Please design the outer half of a rover wheel's drum. Take the wheel's axis and the drum's outer end face as datum.

- A flat disc, 272 mm across, lies on that end face. It has sixteen 3.3 mm holes on a 260 mm circle. Everything inside 240 mm diameter must stay open.
- The other drum half meets this one 80 mm inboard.
- 24 grousers, evenly spaced, sit on a tread of 149 mm radius. Each has 2.5 mm holes at 12 and 25.5 mm inboard, 3.3 degrees anticlockwise of its blade as seen from outside the wheel, and at 46 and 59.5 mm, 3.3 degrees clockwise of it. At the joint the blades leave a notch 8 mm long and 4.6 mm high over this half.

One wheel may carry 172 N on a single grouser, in sand and gravel. We need 12 a year.

The drum is a thin round shell with a load that walks round it, and 12 a year won't pay for press dies. I spin it from 1.5 mm 5052-H32, which forms well and needs only a former.

The end turns inward as a flat flange down to 248 mm diameter. That gives the disc's holes a seat and leaves the 240 mm opening free. The corner has a 4 mm inside radius, so the sheet isn't folded sharply.

The inboard edge would be the weak one, a free rim under a grouser. I roll it into an outward bead 7.2 mm wide and about 3.6 mm high. It stiffens the edge and still passes under the 8 × 4.6 mm notch in the blades.

The 96 tread holes and 16 flange holes are drilled after spinning, because forming would drag them out of place.

The part in FreeCAD (millimetres):

```python
"""Outer drum."""

import math
import FreeCAD as App
import Part
from FreeCAD import Vector

DRUM_R, DRUM_HALF, DRUM_T, DRUM_CORNER, DRUM_MOUTH_R = 149, 80, 1.5, 4, 124
BEAD_ANGLE, BEAD_R, BEAD_FLANK = 60, 1.5, 1.5
GROUSERS = 24
TABS = ((47, 75, 1), (13, 42, -1))  # the grousers' riveted tabs: from, to along the axle, measured from the joint with the other half, and the side to which each is bent
TAB_RIVETS = (7.5, 21)
TAB_REACH = 8.5
TAB_ANGLE = math.degrees(TAB_REACH / DRUM_R)
TREAD_HOLE, RIM_HOLE, RIM_RIVETS, RIM_RIVET_R = 2.5, 3.3, 16, 130


def sin(a):
    return math.sin(math.radians(a))


def cos(a):
    return math.cos(math.radians(a))


def polar(r, a):
    return r * cos(a), r * sin(a)


def around(r, count):
    return [polar(r, 360 * k / count) for k in range(count)]


Z = Vector(0, 0, 1)


def on(z, points, out=Z):
    return [(Vector(*p, z), out) for p in points]


def drill(shape, d, depth, places):
    """Holes that go in against each place's outward direction."""
    return shape.cut([Part.makeCylinder(d / 2, depth, point, out * -1) for point, out in places])


def bent(start, heading, moves, t):
    """Section of bent sheet in the XZ plane whose right face runs from start: moves are lengths, or (angle, inside radius), left turns positive."""
    p = Vector(start)
    along = lambda a: Vector(cos(a), 0, sin(a))
    normal = lambda a: along(a + 90)
    first = Part.makeLine(p, p + normal(heading) * t)
    right, left = [], []
    for move in moves:
        if isinstance(move, tuple):
            angle, radius = move
            reach = radius + t if angle > 0 else -radius
            centre = p + normal(heading) * reach
            for side, r in ((right, reach), (left, reach - t)):
                side.append(Part.Arc(*[centre - normal(heading + angle * f) * r for f in (0, 0.5, 1)]).toShape())
            heading += angle
            p = centre - normal(heading) * reach
        else:
            q = p + along(heading) * move
            for side, off in ((right, 0), (left, t)):
                side.append(Part.makeLine(p + normal(heading) * off, q + normal(heading) * off))
            p = q
    last = Part.makeLine(p, p + normal(heading) * t)
    return Part.Face(Part.Wire([first] + right + [last] + left[::-1]))


BEAD_W = (2 * BEAD_R + DRUM_T) * sin(BEAD_ANGLE) + BEAD_FLANK * cos(BEAD_ANGLE) + (BEAD_R + DRUM_T) * sin(BEAD_ANGLE)
DRUM_MOVES = [DRUM_R - DRUM_T - DRUM_CORNER - DRUM_MOUTH_R, (90, DRUM_CORNER), DRUM_HALF - BEAD_W - DRUM_CORNER - DRUM_T,
              (-BEAD_ANGLE, BEAD_R), BEAD_FLANK, (2 * BEAD_ANGLE, BEAD_R)]
TREAD_RIVETS = [(start + along, side) for start, _, side in TABS for along in TAB_RIVETS]
GROUSER_ANGLES = [360 * k / GROUSERS for k in range(GROUSERS)]


def radial(r, angle, z):
    return Vector(*polar(r, angle), z), Vector(*polar(1, angle), 0)


def make_inner_drum():
    """Half a drum: edge ring, tread, and one of the two beads that make the central rib."""
    drum = bent(Vector(DRUM_MOUTH_R, 0, 0), 0, DRUM_MOVES, DRUM_T).revolve(Vector(0, 0, 0), Z, 360)
    return drill(drum, TREAD_HOLE, 2 * DRUM_T, [radial(DRUM_R + 0.5, a - side * TAB_ANGLE, DRUM_HALF - z) for a in GROUSER_ANGLES for z, side in TREAD_RIVETS])


drum = make_inner_drum()
drum = drill(drum, RIM_HOLE, DRUM_T, on(0, around(RIM_RIVET_R, RIM_RIVETS), Vector(0, 0, -1)))

result = drum
Part.show(result)
```
